- A vacuum oven's glass pane floats on four springs that push against the door's thin inner liner. This part backs the liner behind one pair of springs.
- Datum: midpoint between the pair's two M6 shoulder screws, on the liner's inner face. The screws stand 120 mm to each side and pass through the 1.2 mm liner.
- Each screw ends in a hexagon weld nut with a 7.9 mm collar.
- Load: 72 N a spring with the door shut, 139 N with the pane fully lifted by overpressure.
- Room: 28.6 mm deep inside the door. The door's end channel begins 13 mm from the screws' line, and a glass retainer 35 mm to the other side. A lamp's lead crosses from 215 mm right of the datum outward.
- Warm and dry, closed in.
- Two a door: 3,000 a year.

The springs would bow a flat 1.2 mm liner, so a channel stands behind each pair. It is laser cut from 1.2 mm DC01, bent twice, welded to the liner and coated with the door.

The web is 24 mm wide, which backs the 13 mm springs fully and stays 1 mm clear of the end channel. Its two flanges make it 18 mm deep, within the door's 28.6 mm. A length of 400 mm carries it 80 mm past each screw, and ends it 15 mm short of the lamp's lead.

Even if it were held only at its ends, the worst load would give 139 N x 80 mm / 177 mm³ = 63 MPa at the screw holes. DC01 yields at 140 MPa or more.

The two 8 mm holes take the collars of the weld nuts, which centres them on the screws. The nuts thus sit in the stiff channel, and the screws clamp it and the liner together.

The model, in FreeCAD:

```python
"""Door stiffener. Backs the liner under the pane's springs, and carries the nuts of their screws."""

import FreeCAD as App
import Part
from FreeCAD import Vector

SHEET = 1.2
WELD_NUT_HOLE = {6: 8, 8: 10.5}  # take the collars of DIN 929 nuts
GUIDE_X = 120
STIFFENER_W, STIFFENER_H, STIFFENER_L = 24, 18, 400


def block(inset, radius):
    """Block set in from the stiffener's sides and bottom, its long bottom edges rounded."""
    y = STIFFENER_W / 2 - inset
    box = Part.makeBox(STIFFENER_L, 2 * y, STIFFENER_H - inset, Vector(-STIFFENER_L / 2, -y, inset))
    edges = [e for e in box.Edges if abs(e.CenterOfMass.x) < 1e-6 and abs(e.CenterOfMass.z - inset) < 1e-6]
    return box.makeFillet(radius, edges)


def holes(points, d, reach=5):
    return [Part.makeCylinder(d / 2, 2 * reach, Vector(x, y, -reach)) for x, y in points]


channel = block(0, 2 * SHEET).cut(block(SHEET, SHEET))
for pin in holes([(u * GUIDE_X, 0) for u in (-1, 1)], WELD_NUT_HOLE[6]):
    channel = channel.cut(pin)

result = channel.removeSplitter()
Part.show(result)
```
